Design a tyre for the four driven wheels of a 126 g toy car. It runs on tables and hard floors and should look like an off-road tyre.

The rim is a hard plastic moulding. Datum: the inner face of its outer flange.

- Drum: 22.6 mm across at the datum, narrowing by 1° a side over 7.4 mm inward, where it ends open with a 20.3 mm bore.
- Flange: 23 mm across, 0.7 mm thick.
- Axle height: 14.5 mm over the floor.
- Deck edge: 10.4 mm inward of the datum, beside the upper half of the tyre.
- Load: about 0.3 N each in use, up to 17 N if a child presses on the car. Total driving pull is about 0.6 N.
- It goes on by hand and must not creep or come off.

Yearly need: 80,000.

Grip on smooth tables asks for a soft skin, and fitting by hand asks for stretch. TPE gives both and can be injection moulded.

The outside is 29 mm as moulded, to suit the axle height. Stretched on the drum it grows to about 29.4 mm, so the car stands 0.2 mm higher, which does no harm. The bore is 0.5 mm smaller than the drum and follows its taper, so the tyre holds by its own tension. Inward of the drum, a lip 1.4 mm thick closes in to a 20.1 mm opening. The lip behind the drum and the flange in front both stop the tyre from moving outward. Inward, where the drum narrows, only its tension holds it. At 2% stretch, 25 mm² of TPE at about 3 MPa pulls with 1.5 N, which presses on the drum with 2π × 1.5 = 9 N and grips with about 4 N at a friction of 0.4. The taper takes off 0.2 N, and the floor can push a wheel that carries 0.3 N sideways with about 0.3 N at most, so the tyre stays in place in use. A child's 17 N presses the tyre on the drum as hard as on the floor, so at equal friction the floor slips first. But if the floor grips at 1 and the drum at 0.4, the floor pushes with 17 N and the drum holds only 0.4 × (9 + 17) = 10 N, so a pressed car that is dragged sideways can lose a tyre inward. Drag a pressed car sideways on the first mouldings to find out. If a tyre shifts, mould all its diameters 1.5 mm smaller and drag again: at 7.5% stretch it presses on the drum with 35 N, which holds 0.4 × (35 + 17) = 21 N, and on the drum it is still about 29 mm across.

It is 9 mm wide, which leaves 1.6 mm to the deck's edge. The tread is crowned by 0.3 mm.

The pattern is four rows of staggered blocks, 72 to a row, between grooves 0.4 mm wide and 0.25 to 0.5 mm deep. Grooves that shallow let the soft tread strip out of a two-plate mould, which parts in the middle groove.

The part in FreeCAD (millimetres):

```python
"""Tyre. z = 0 is the middle of the tread, which has four rows of staggered blocks; a lip closes behind the drum.

+z points to the wheel's outside; the datum, the inner face of the rim's flange, lies at z = 4.3.
"""

import math
import FreeCAD as App
import Part
from FreeCAD import Vector

TYRE_D = 29
TYRE_W = 9
TYRE_Z = 5.6  # middle of the tread, from the rim's inner end, which lies 9.9 inward of the datum
TYRE_CROWN = 0.3
TYRE_SHOULDER_R = 1.4
TREAD_COUNT = 72
TREAD_GROOVE, TREAD_DEPTH = 0.4, 0.4
TREAD_ROW = 2
TYRE_STRETCH = 0.5  # the bore is this much under the drum
RIM_W = 10.6
RIM_FLANGE = 0.7
DRUM_D = 22.6
DRUM_BORE = 20.1
DRUM_DRAFT = 1
WINDOW_R = 10.35
DRUM_L = 7.4

ORIGIN, X, Z = Vector(0, 0, 0), Vector(1, 0, 0), Vector(0, 0, 1)


def tan(degrees):
    return math.tan(math.radians(degrees))


def polygon(*points):
    """A face in the XZ plane with the given corners."""
    return Part.Face(Part.makePolygon([Vector(x, 0, z) for x, z in points + points[:1]]))


def rectangle(x, z, length, height):
    """A rectangle in the XZ plane, from its low corner."""
    return polygon((x, z), (x + length, z), (x + length, z + height), (x, z + height))


def arc(*points):
    """An arc in the XZ plane through three points."""
    return Part.Arc(*[Vector(x, 0, z) for x, z in points]).toShape()


r, w, seat = TYRE_D / 2, TYRE_W / 2, (DRUM_D - TYRE_STRETCH) / 2
shoulder, floor = r - TYRE_CROWN, r - TREAD_DEPTH
front = RIM_W - RIM_FLANGE - TYRE_Z
lip = front - DRUM_L

shoulder_notch = polygon((floor, TREAD_ROW), (r, TREAD_ROW), (r, w), (shoulder - TYRE_SHOULDER_R, w),
                         (floor - TYRE_CROWN, w - 1))
shoulder_notch.translate(Vector(0, -TREAD_GROOVE / 2, 0))
shoulder_notch = shoulder_notch.extrude(Vector(0, TREAD_GROOVE, 0))
middle_notch = Part.makeBox(1, TREAD_GROOVE, TREAD_ROW - TREAD_GROOVE / 2,
                            Vector(floor + 0.1, -TREAD_GROOVE / 2, TREAD_GROOVE / 4))
rows = ((shoulder_notch, 0, 0), (middle_notch, 0, 0.5), (middle_notch, 180, 0), (shoulder_notch, 180, 0.5))
notches = [notch.rotated(ORIGIN, X, flip).rotated(ORIGIN, Z, (i + stagger) * 360 / TREAD_COUNT)
           for notch, flip, stagger in rows for i in range(TREAD_COUNT)]

# the crown's arc, and the shoulder's arc tangent to it and to the side
crown_r = (w ** 2 + TYRE_CROWN ** 2) / (2 * TYRE_CROWN)
crown_x = r - crown_r
shoulder_z = w - TYRE_SHOULDER_R
angle = math.asin(shoulder_z / (crown_r - TYRE_SHOULDER_R))
shoulder_x = crown_x + (crown_r - TYRE_SHOULDER_R) * math.cos(angle)
middle = (angle + math.pi / 2) / 2
mid_x = shoulder_x + TYRE_SHOULDER_R * math.cos(middle)
mid_z = shoulder_z + TYRE_SHOULDER_R * math.sin(middle)
end_x, end_z = crown_x + crown_r * math.cos(angle), crown_r * math.sin(angle)

outline = Part.makePolygon([Vector(x, 0, z) for x, z in (
    (shoulder_x, w), (seat + 1, w), (seat, front), (seat - DRUM_L * tan(DRUM_DRAFT), lip), (DRUM_BORE / 2, lip),
    (WINDOW_R, -w), (shoulder_x, -w))])
section = Part.Face(Part.Wire(outline.Edges + [
    arc((shoulder_x, -w), (mid_x, -mid_z), (end_x, -end_z)),
    arc((end_x, -end_z), (r, 0), (end_x, end_z)),
    arc((end_x, end_z), (mid_x, mid_z), (shoulder_x, w))]))
section = section.cut([rectangle(floor - 0.05, z - TREAD_GROOVE / 2, 1, TREAD_GROOVE)
                       for z in (-TREAD_ROW, 0, TREAD_ROW)])

# the staggered rows are revolved from half a pitch on, so that every seam falls in a notch
staggered = [rectangle(floor - 0.05, TREAD_GROOVE / 2, 1, TREAD_ROW - TREAD_GROOVE),
             rectangle(seat + 1, -w, r - seat, w - TREAD_ROW - TREAD_GROOVE / 2)]
rings = [section.common(area).Faces[0].rotated(ORIGIN, Z, 180 / TREAD_COUNT).revolve(ORIGIN, Z, 360)
         for area in staggered]
tyre = section.cut(staggered).Faces[0].revolve(ORIGIN, Z, 360)
tyre = tyre.fuse(rings).removeSplitter()
tyre = tyre.cut(notches)

result = tyre
Part.show(result)
```
